Our return springs are too slender to stand up alone: 43 mm free length, 4.3 mm outside, 2.8 mm inside. Each sits in a blind hole 4.5 mm across and 25 mm deep and pushes against a flat steel plate. Between hole floor and plate there are 34.1 mm with the clutch open and 29.6 mm with it closed, so part of the spring is always out in the open.

We want a small part for each spring that keeps it straight over that gap and gives its end a flat seat on the plate. The spring force is 33.5 N at most, along the axis. It must never reach the hole floor. The clutch has ten springs and we build 600 a year, so 6,000 pieces. Greasy surroundings, up to 80 °C.

At 6,000 a year, a headed pin from C10C wire is the natural answer: one blow forms it, with almost no waste.

The shank is 2.5 mm, which leaves 0.3 mm inside the spring. It is 25 mm long. With the clutch open it still reaches about 17 mm into the hole, so the spring is guided right across the gap. With the clutch closed, shank and head together take 26 of the 29.6 mm, and 3.6 mm stays free above the hole floor.

The head is 4.3 mm across, as wide as the spring, so the last coil sits fully on it. It is 1 mm thick. Forming it takes about 3 mm of wire, 1.2 times the wire's diameter, short enough to upset in one blow without bending.

A 0.3 mm chamfer on the tip helps it into the coils.

The model, in OpenSCAD:

```openscad
// Stiffener pin.

$fn = 96;

spring_d = 4.3;
pin_d = 2.5;
pin_l = 25;
pin_head_t = 1;
pin_point = 0.3;

module pin() {
    rotate_extrude()
        polygon([
            [0, -pin_l],
            [pin_d / 2 - pin_point, -pin_l],
            [pin_d / 2, -pin_l + pin_point],
            [pin_d / 2, 0],
            [spring_d / 2, 0],
            [spring_d / 2, pin_head_t],
            [0, pin_head_t]
        ]);
}

pin();
```
